An open three-phase reactor of 25 kg stands on a cabinet's floor plate. This part clamps the front face of its lower yoke and carries the front of the unit.

Measure heights from the floor plate, widths from the reactor's centre and depths forward from the yoke's front face.

- Yoke face: 210 mm wide, from 2.5 to 42.5 mm high.
- Three M8 clamping bolts in 10 mm insulating sleeves pass through at 0 and ±85 mm, 22.5 mm high.
- At each bolt a lug 24 mm wide lies against the part's front, from 12 mm high upward.
- Floor bolts: M8 or M10, at ±108 mm, 24.5 mm forward. Allow at least 3 mm of adjustment front to back.
- Load: 400 N downward, with a fitter leaning on a cable end.
- The cabinet allows 280 mm of width.
- Dry indoor air; 2,000 a year.

The part has to join an upright face to a floor, so it is an angle. Laser cutting and one bend in 2.5 mm galvanised steel make it without a press tool, which 2,000 a year would hardly repay.

The web is 40 mm high, so it covers nearly all of the yoke's face and ends 2.5 mm below its top. Its three 11 mm holes clear the 10 mm sleeves. The inner bend radius is 2.5 mm, one thickness, and the bend ends 5 mm up, well below the lugs.

The flange turns forward by 38 mm and lies flat on the floor plate, so the 400 N passes down the web into the plate with little bending. Its slots are 11 x 18 mm with the long way front to back, which lets an M10 bolt sit 4 mm either side of centre. They start 10.5 mm from the bend, so bending doesn't distort them. The 250 mm length leaves 17 mm beyond each slot's centre.

The model, in CadQuery:

```python
"""Front foot."""

import cadquery as cq

PITCH = 85
YOKE_H = 40
YOKE_Z = 2.5
LIMBS = (-PITCH, 0, PITCH)
SHEET, SHEET_R, CORNER_R = 2.5, 2.5, 2
FOOT_L, FOOT_WEB, FOOT_FLANGE = 250, 40, 38
SLOT_W, SLOT_L = 11, 18  # for M8 or M10 mounting bolts
SLOT_X, SLOT_Y = 108, 24.5
BOLT_Z = YOKE_Z + YOKE_H / 2
BOLT_HOLE = 11


def bent_angle(length, leg, flange, thickness, radius):
    """An L with its heel on the x axis: the leg rises along z, the flange runs toward -y."""
    return (
        cq.Workplane("YZ")
        .polyline([(0, 0), (0, leg), (-thickness, leg), (-thickness, thickness), (-flange, thickness), (-flange, 0)])
        .close()
        .extrude(length / 2, both=True)
        .edges(cq.selectors.NearestToPointSelector((0, -thickness, thickness)))
        .fillet(radius)
        .edges(cq.selectors.NearestToPointSelector((0, 0, 0)))
        .fillet(radius + thickness)
    )


def clamp(length, web, flange):
    bolt_holes = (
        cq.Workplane("XZ")
        .pushPoints([(x, BOLT_Z) for x in LIMBS])
        .circle(BOLT_HOLE / 2)
        .extrude(SHEET)
    )
    return (
        bent_angle(length, web, flange, SHEET, SHEET_R)
        .edges("(|Z and <Y) or (|Y and >Z)")
        .fillet(CORNER_R)
        .cut(bolt_holes)
    )


slots = (
    cq.Workplane("XY")
    .pushPoints([(-SLOT_X, -SLOT_Y), (SLOT_X, -SLOT_Y)])
    .slot2D(SLOT_L, SLOT_W, 90)
    .extrude(SHEET)
)
foot = clamp(FOOT_L, FOOT_WEB, FOOT_FLANGE).cut(slots)

result = foot
```
